The paint cup of a spray gun needs a cover that a gloved, wet hand can open, and that stays tight when the gun is tipped over.

Datum: the cover's lower edge, upward, in mm. Closed, the cup's rim lies at 17.5. The rim is 103.6 mm outside; its mouth is a cone, 101 mm at the rim and narrowing downward at 10 degrees a side. Outside, the cup has a coarse thread of 4 mm pitch, 1.5 turns from 10 up to 16, with its crest at 52.8 mm radius. Cup mouldings stray by some tenths of a millimetre.

In the centre a soft vent plug is pushed in from above. It is 17.7 to 17.85 mm thick, reaches 10.5 mm down and rests with a 21 mm ring on the top. The cover may be 125 mm wide at most. Paint and thinner splash its inside. 8,000 a year.

Tightness should not hang on a gasket that thinner attacks or a painter loses. So the lid seals by its own lip: 4 mm long, with the mouth's 10 degree taper and 0.08 mm oversize. The thread wedges it in. Above the rim 1 mm stays free, so the lip still tightens when the mouldings stray.

PA6 stands thinner and is injection-moulded. The walls are kept near 2 mm: 1.8 to 1.9 mm in the crown, and about 2.6 mm in the skirt, less 0.8 mm at the flutes.

The inner thread has the cup's 4 mm pitch and 1.5 turns, with its crest at 52.2 mm radius, a 0.6 mm overlap. It stands only about 1 mm high, so the lid can be stripped off its core with 2 % of stretch instead of being unscrewed.

Twenty-four shallow flutes round the 112 mm skirt give a wet glove its hold. In the centre a collar 7 mm deep, bored 17.5 mm and opening to 18 mm at the top, grips the vent plug.

The model, in FreeCAD:

```python
"""Lid."""

import FreeCAD as App
import Part
from FreeCAD import Vector
from math import radians, sin, tan

LID_DEPTH = 18.5
LID_CROWN = 24.5
VENT_D = 17.5
VENT_COLLAR = 7
MOUTH_D, MOUTH_TAPER, RIM_GAP, LIP_LENGTH, LIP_GRIP = 101, 10, 1, 4, 0.08


def mouth(depth):
    return MOUTH_D - 2 * depth * tan(radians(MOUTH_TAPER))


LID_PITCH = 4
LID_TURNS = 1.5
LID_THREAD = (53.2, 52.2, 8.7)
LID_OUTSIDE = [(112, 0), (111.2, 20.5, 1.2), (98, 20.7), (21, LID_CROWN)]
LID_INSIDE = [(106.7, 0), (106, LID_DEPTH, 0.6), (mouth(-RIM_GAP) + LIP_GRIP, LID_DEPTH), (mouth(LIP_LENGTH - RIM_GAP) + LIP_GRIP, LID_DEPTH - LIP_LENGTH),
              (98.4, LID_DEPTH - LIP_LENGTH), (98.2, 18.8, 0.6), (20.8, 22.7, 0.6),
              (20.4, LID_CROWN - VENT_COLLAR), (VENT_D, LID_CROWN - VENT_COLLAR), (VENT_D + 0.5, LID_CROWN)]
LID_FLUTES = (24, 56, 0.8, (112, 0), (111.2, 20.5))


def rounded(corners):
    """A face from corners (x, y[, radius])."""
    points = [Vector(c[0], 0, c[1]) for c in corners]
    count = len(points)
    arcs = []
    for i, (x, y, *radius) in enumerate(corners):
        p = points[i]
        if radius:
            r = radius[0]
            back = (points[i - 1] - p).normalize()
            ahead = (points[(i + 1) % count] - p).normalize()
            half = back.getAngle(ahead) / 2
            inward = (back + ahead).normalize()
            reach = r / tan(half)
            arcs.append((p + back * reach, p + inward * (r / sin(half) - r), p + ahead * reach))
        else:
            arcs.append((p, p, p))
    edges = []
    for i, (start, middle, end) in enumerate(arcs):
        if len(corners[i]) > 2:
            edges.append(Part.Arc(start, middle, end).toShape())
        edges.append(Part.LineSegment(end, arcs[(i + 1) % count][0]).toShape())
    return Part.Face(Part.Wire(edges))


def turned(outline):
    """Revolves an outline about z, closed on the axis."""
    corners = [(d / 2, *rest) for d, *rest in outline]
    corners += [(0, outline[-1][1]), (0, outline[0][1])]
    return rounded(corners).revolve(Vector(0, 0, 0), Vector(0, 0, 1), 360)


def fluted(body, count, cutter, depth, start, end, first=0):
    a, b = (Vector((d + cutter) / 2 - depth, 0, z) for d, z in (start, end))
    along = (b - a).normalize()
    flute = Part.makeCylinder(cutter / 2, (b - a).Length + 3, a - along * 1.5, along)
    for k in range(count):
        body = body.cut(flute.rotated(Vector(0, 0, 0), Vector(0, 0, 1), first + k * 360 / count))
    return body.removeSplitter()


def lid_thread(body, root, crest, z):
    """One side of the lid's coarse thread: a ridge from the root's radius to the crest's, with 30 degree flanks."""
    root -= 0.3 if crest > root else -0.3
    half = 0.45 + abs(crest - root) * tan(radians(30))
    helix = Part.makeHelix(LID_PITCH, LID_PITCH / 2, root)
    profile = Part.makePolygon([
        Vector(root, 0, -half),
        Vector(crest, 0, -0.45),
        Vector(crest, 0, 0.45),
        Vector(root, 0, half),
        Vector(root, 0, -half),
    ])
    turn = Part.Wire(helix.Edges).makePipeShell([profile], True, True)
    for k in range(round(2 * LID_TURNS)):
        ridge = turn.rotated(Vector(0, 0, 0), Vector(0, 0, 1), 180 * k)
        body = body.fuse(ridge.translated(Vector(0, 0, z + k * LID_PITCH / 2)))
    return body.removeSplitter()


lid = turned(LID_OUTSIDE).cut(turned(LID_INSIDE))
lid = fluted(lid, *LID_FLUTES, first=180 / LID_FLUTES[0])
lid = lid_thread(lid, *LID_THREAD)

result = lid
Part.show(result)
```
